At the top of a robot's column we need the plate on which the conveyor tray is bolted. Use the column's axis as datum, x forward.

From below comes an aluminium tube, 100 mm outside, which ends 5 mm short of the tray's underside and is welded to your part. Four 6 mm gussets meet it along the diagonals, out to 122 mm from the axis, and are welded too.

The tray's floor has six M8 nuts on a 135 mm circle, the first on the x axis. Their cap screws go in from below, between the gussets. Two 6 mm pins at (±88, 0) locate the tray and are to be held in your part. Cables pass up through the tube.

Someone leaning on a tray corner bends the joint with 95 N m. Annual need: 1,000.

The gussets set the outline. They reach 122 mm along the diagonals, and a 200 mm square with 20 mm corners reaches 133 mm there. A circle of the same reach would be wider everywhere else.

I laser-cut it from 10 mm 6061, which welds to the tube. The tube enters a 100.4 mm hole by 5 mm, and the remaining 5 mm leaves room for a weld below the tray's seat. The open hole passes the cables.

Six 9 mm holes take the M8 screws. Those nearest a gusset lie 17.5 mm from its middle, so a 13 mm head stands 8 mm clear of its side before the weld. Bending pulls the worst screw with 2 x 95 / (6 x 0.0675) = 470 N, far below what M8 holds.

The screw holes are drilled and the two 6 mm pin holes reamed after welding, so that heat cannot shift the tray's position.

The part in CadQuery (millimetres):

```python
"""Head flange."""

import cadquery as cq

CLEAR = {3: 3.4, 4: 4.5, 5: 5.5, 6: 6.6, 8: 9}  # ISO 273 medium
DOWEL_D = 6
TUBE_D = 100
TUBE_PLAY = 0.2
FLANGE_T = 10
HEAD_W = 200
HEAD_PCD = 135
HEAD_DOWEL_X = 88

BOTH = (1, -1)
HEAD_DOWELS = [(s * HEAD_DOWEL_X, 0) for s in BOTH]

flange = (
    cq.Workplane("XY")
    .rect(HEAD_W, HEAD_W)
    .extrude(FLANGE_T)
    .edges("|Z")
    .fillet(20)
    .faces(">Z")
    .workplane(origin=(0, 0, FLANGE_T))
    .hole(TUBE_D + 2 * TUBE_PLAY)
    .faces(">Z")
    .workplane(origin=(0, 0, FLANGE_T))
    .polarArray(HEAD_PCD / 2, 0, 360, 6)
    .hole(CLEAR[8])
    .faces(">Z")
    .workplane(origin=(0, 0, FLANGE_T))
    .pushPoints(HEAD_DOWELS)
    .hole(DOWEL_D)
)

result = flange
```
